This door closes a furnace's electrical compartment and carries its instruments. Positions are in mm from the centre of the 670 x 405 opening, right and up positive.

- Shut, it is flush with the 1.5 mm front wall. A stop strip at the left lies 18 behind the front face.
- It turns 100° on two upright 6 mm pins, above and below, at x = 320, 10 behind the face.
- Controller: cut-out 92 x 92 at (-106, 51.5).
- Meters: bodies 65 across at (8, 51.5) and (113, 51.5), each with M3 studs at (-32, -32) and (32, 32) from its centre.
- Lamp and two buttons, 16 across: x = 211; y = 111.5, 51.5 and -8.5.
- Lock: 19 across, flats 16, at (-294, 0).
- A switch plunger presses the inside at (-295, -140).
- A stop bar along the lower edge, 3 to 18 behind the face, brings in 450 N at full opening.
- 60 a year.

A flat sheet would twist between its pins and a single lock, and would have nothing to rest on the stop strip. I fold all four edges of a 1.5 mm DC01 blank back into a tray 18 mm deep. Its left edge then meets the strip just as the face comes flush. Laser and brake suit 60 a year, and the many cut-outs need no tools. Powder coating follows.

The tray is 666 x 401 mm, which leaves 2 mm all round. The flanges stop 3 mm short of the corners, so the folds don't collide.

The pins pass through 6.3 mm holes in the upper and lower flanges, so no hinge shows outside. The right front corner, rounded to 3 mm by its fold, swings on a radius of √(10² + 7²) + 3 = 15.2 mm. At the wall's back it is 12.6 mm to the right of the pin, and the opening's edge is at 15 mm.

The lower flange also seats the stop bar. The lock hole has flats, so the lock can't turn with its key. The face stays plain where the switch plunger presses.

CAD program (build123d, mm):

```python
"""Door."""

from math import atan2, cos
from build123d import *

SHEET = 1.5  # painted steel
SIDES = (-1, 1)
CLEAR = {3: 3.4, 4: 4.5, 5: 5.5, 6: 6.6, 8: 9, 14: 14.5, 16: 17.5}  # clearance holes
CAB_W = 620
FRONT = -CAB_W / 2
OPENING_Z, OPENING_H, REVEAL = 372.5, 405, 2
DOOR_X, DOOR_OPENING = 200, 670
PANEL_DEPTH = 18  # leaves the lock's cam 0.6 behind the stop strip
PIVOT_IN = 15
PIVOT_DEPTH = 10
PIVOT_HOLE = 6.3
PIVOT = (DOOR_X + DOOR_OPENING / 2 - PIVOT_IN, FRONT + PIVOT_DEPTH)
CONTROL_Z, CONTROLLER_X, METER_X = 424, 94, (208, 313)
CONTROLLER_CUT = 92
METER_BODY = 65
METER_STUDS = 64
BUTTON_X, BUTTON_PITCH, BUTTON_D = 411, 60, 16
BUTTON_Z = [CONTROL_Z + k * BUTTON_PITCH for k in (1, 0, -1)]  # lamp, start, stop
LOCK_X = -94
LOCK_D = 19
LOCK_FLAT = 16


def both_sides(half, *middle):
    """Half an outline, what lies on its middle line, and the half mirrored."""
    return [*half, *middle, *[(-p[0], *p[1:]) for p in reversed(half)]]


def band(points, t, r):
    """Section of bent sheet, t thick to the left of the points; r, or a corner's third figure, is the inside radius."""
    corners = [Vector(p[0], p[1]) for p in points]
    ways = [(b - a).normalized() for a, b in zip(corners, corners[1:])]
    lefts = [Vector(-way.Y, way.X) for way in ways]
    edges, ends = [], []
    for depth in (0, t):
        here = start = corners[0] + lefts[0] * depth
        for k in range(1, len(points) - 1):
            turn = atan2(ways[k - 1].cross(ways[k]).Z, ways[k - 1].dot(ways[k]))
            inner = points[k][2] if len(points[k]) > 2 else r
            reach = inner + t if turn > 0 else -inner
            middle = (lefts[k - 1] + lefts[k]).normalized()
            centre = corners[k] + middle * (reach / cos(turn / 2))
            arc = [centre - left * (reach - depth) for left in (lefts[k - 1], middle, lefts[k])]
            edges += [Edge.make_line(here, arc[0]), Edge.make_three_point_arc(*arc)]
            here = arc[2]
        end = corners[-1] + lefts[-1] * depth
        edges.append(Edge.make_line(here, end))
        ends.append((start, end))
    face = Face(Wire(edges + [Edge.make_line(a, b) for a, b in zip(*ends)]))
    return face if face.normal_at().Z > 0 else -face


def channel(width, height, t):
    """Section of a U that stands on its back."""
    return band(both_sides([(-width / 2, height), (-width / 2, 0)]), t, t)


METER_NUTS = [(x + s * METER_STUDS / 2, CONTROL_Z + s * METER_STUDS / 2) for x in METER_X for s in SIDES]


def folded_tray(width, height, depth, t):
    """A sheet with four folded edges; its face lies on z = 0."""
    with BuildPart() as panel:
        extrude(Plane.XZ.reverse() * channel(width, depth, t), height / 2 - 2 * t, both=True)
        extrude(Plane.YZ.reverse() * channel(height, depth, t), width / 2 - 2 * t, both=True)
    return panel.part


def tray(opening):
    """The flush panel for an opening of that width."""
    return folded_tray(opening - 2 * REVEAL, OPENING_H - 2 * REVEAL, PANEL_DEPTH, SHEET)


with BuildPart() as door:
    add(tray(DOOR_OPENING))
    with BuildSketch(), Locations((-DOOR_X, -OPENING_Z)):
        with Locations((LOCK_X, OPENING_Z)):
            Circle(LOCK_D / 2 + 0.1)
            Rectangle(2 * LOCK_D, LOCK_FLAT + 0.2, mode=Mode.INTERSECT)
        with Locations((CONTROLLER_X, CONTROL_Z)):
            Rectangle(CONTROLLER_CUT, CONTROLLER_CUT)
        with Locations([(x, CONTROL_Z) for x in METER_X]):
            Circle(METER_BODY / 2 + 0.5)
        with Locations(METER_NUTS):
            Circle(CLEAR[3] / 2)
        with Locations([(BUTTON_X, z) for z in BUTTON_Z]):
            Circle(BUTTON_D / 2 + 0.2)
    extrude(amount=-SHEET, mode=Mode.SUBTRACT)
    with Locations(Plane.XZ), Locations((PIVOT[0] - DOOR_X, -PIVOT_DEPTH)):
        Hole(PIVOT_HOLE / 2)

result = door.part
```
